This bar lies across a beam flange and carries a fall-arrest anchor: a lanyard ring at its middle and a sliding hook on each half. Distances run from the bar's middle and axis.

- Hooks: 26 mm bores. Each locks by a sprung nose that rises from the flange side to 7.2 mm from the axis, with a square outer face and a 45° back. The flange edge sits 37 mm inward of that face.
- Flanges are 89 to 356 mm wide. Total side play is 18 mm at most; a nose needs 1.2 mm of extra travel to drop in.
- A shoe in each bore, 11.5 mm from the axis, must stop the bar turning.
- The middle 40 mm stays round. The ring's bracket turns there on two straps, 10 mm to each side of the middle. Between them an S355 steel collar, 8 mm wide and 1.5 mm thick, is swaged into a knurl on the bar and takes the lengthwise load.
- M6 bolts across the ends keep the hooks on; a split ring of 2 mm wire hangs at one end.
- Loads: 8 kN at the middle, away from the flange, held 150 mm to each side; 8 kN lengthwise through one nose. At 22.2 kN away from the flange the bar may bend but not break.
- Outdoors; at most 0.8 kg and 560 mm long.
- 10,000 a year.

Bending settles the section: 4,000 N × 150 mm over the 1,609 mm³ of a 25.4 mm round is 373 MPa. 7075-T6 aluminium yields at 503 MPa. A bar of equal strength in 900 MPa steel would weigh about 1.36 kg, over the limit.

At 22.2 kN the bar bends for good. The straps pull 10 mm from the middle, so the moment is 11.1 kN × 140 mm = 1,554 N m, against 1,562 N m for the full round, fully plastic at 572 MPa. That leaves no margin, and the collar's knurl uses up more than there is: sunk 0.2 mm, it leaves a 25.0 mm round, good for 1,490 N m, so the bar alone falls short. It then relies on the tilting hooks, which prop it against the flange's edges; a pull test of the knurled bar on the widest flange must show that it holds.

The bar is sawn from drawn stock, knurled at the middle, milled, cross-drilled and anodised, so the stock surface is the sliding face. Notches are cut on the flange side, which is in compression. Each has a square outer face, a 7 mm floor, R1 roots and a 45° ramp. They are 4 mm deep from a 1.5 mm flat, and that flat runs over the shoes to stop twist. At 14.5 mm pitch the play is at worst 14.5 + 1.2 = 15.7 mm. The first square face is 85.5 mm from the middle, which opens the hooks to 97 mm for the 89 mm flange. The tenth serves 356 mm, and the eleventh is spare.

The collar's knurl takes the lengthwise load. On a smooth bar the collar, stressed to its 355 MPa yield, presses with 42 MPa on 638 mm²; at a friction of 0.2 that holds 5.4 kN of the 8 kN. So the knurl is six rings, 0.2 mm deep and 1.2 mm apart, cut round the middle with one form tool before anodising. To slip, the collar must stretch over their edges. Even if swaging only half fills them, it meets the edges at 28°, and 42 MPa × 638 mm² × tan 28° is 14 kN before friction.

The rings lie across the bending stress, so their roots are R0.5. On the 25.0 mm round that they leave, that stress is 391 MPa; at the roots it peaks higher and may yield the skin, which the pull test of the knurled bar takes in.

The flat leaves the middle 46 mm round. The 500 mm bar has 6.2 mm stop holes 8 mm from its ends, and a 5 mm hole through one end's corner for the split ring.

The part in CadQuery (millimetres):

```python
"""Crossbar."""

import cadquery as cq

BAR_D, BAR_L, BAR_CHAMFER = 25.4, 500, 0.5
BAR_R = BAR_D / 2
NOTCH_PITCH, NOTCH_COUNT = 14.5, 11
NOTCH_FIRST = 85.5  # from the middle to the square face of the innermost notch: the hooks lock 97 to 387 apart, for flanges of 89 to 356
NOTCH_DEPTH, NOTCH_FLOOR, NOTCH_ROOT = 5.5, 7, 1
NOTCH_Z = NOTCH_DEPTH - BAR_R
FLAT_DEPTH = 1.5  # a flat under the bar, so that it can't turn its notches away from the pawls
FLAT_Z = FLAT_DEPTH - BAR_R
FLAT_END = 23  # it runs in from both ends to this far from the middle
KNURL_PITCH, KNURL_COUNT, KNURL_DEPTH, KNURL_ROOT = 1.2, 6, 0.2, 0.5  # rings round the middle, which the collar is swaged into
STOP_Y, STOP_HOLE = BAR_L / 2 - 8, 6.2
TAG_HOLE, TAG_HOLE_IN = 5, 9  # for the split ring, at 45 degrees through the corner of the far end
TAG_AT = (0, BAR_L / 2 - TAG_HOLE_IN / 2, TAG_HOLE_IN / 2 - BAR_R)

notch = (  # a square face outward, a 45 degree ramp inward
    cq.Workplane("YZ")
    .polyline([
        (0, 0),
        (-NOTCH_FLOOR, 0),
        (-NOTCH_FLOOR - NOTCH_DEPTH, -NOTCH_DEPTH),
        (-NOTCH_FLOOR - NOTCH_DEPTH, -BAR_R),
        (0, -BAR_R),
    ])
    .close()
    .extrude(BAR_R, both=True)
    .faces(">Z")
    .edges("|X")
    .fillet(NOTCH_ROOT)
)
flat = (
    cq.Workplane("XY")
    .box(BAR_D, BAR_L, BAR_R, centered=(True, False, False))
    .edges("|X")
    .fillet(NOTCH_ROOT)
    .translate((0, FLAT_END, FLAT_Z - BAR_R))
)

bar = (
    cq.Workplane("XZ")
    .circle(BAR_R)
    .extrude(BAR_L / 2, both=True)
    .edges("%CIRCLE")
    .chamfer(BAR_CHAMFER)
    .cut(flat)
    .cut(flat.mirror("XZ"))
)
for k in range(NOTCH_COUNT):
    cutter = notch.translate((0, NOTCH_FIRST + k * NOTCH_PITCH, NOTCH_Z))
    bar = bar.cut(cutter).cut(cutter.mirror("XZ"))

knurl = (  # round-bottomed rings, cut before anodising
    cq.Workplane("XY")
    .pushPoints([
        (BAR_R - KNURL_DEPTH + KNURL_ROOT, (k - (KNURL_COUNT - 1) / 2) * KNURL_PITCH)
        for k in range(KNURL_COUNT)
    ])
    .circle(KNURL_ROOT)
    .revolve(360, (0, 0, 0), (0, 1, 0))
)
stop_holes = (
    cq.Workplane("YZ")
    .pushPoints([(-STOP_Y, 0), (STOP_Y, 0)])
    .circle(STOP_HOLE / 2)
    .extrude(BAR_D, both=True)
)
tag_hole = (
    cq.Workplane(cq.Plane(origin=TAG_AT, xDir=(1, 0, 0), normal=(0, 1, 1)))
    .circle(TAG_HOLE / 2)
    .extrude(BAR_D / 2, both=True)
)

result = bar.cut(knurl).cut(stop_holes).cut(tag_hole)
```
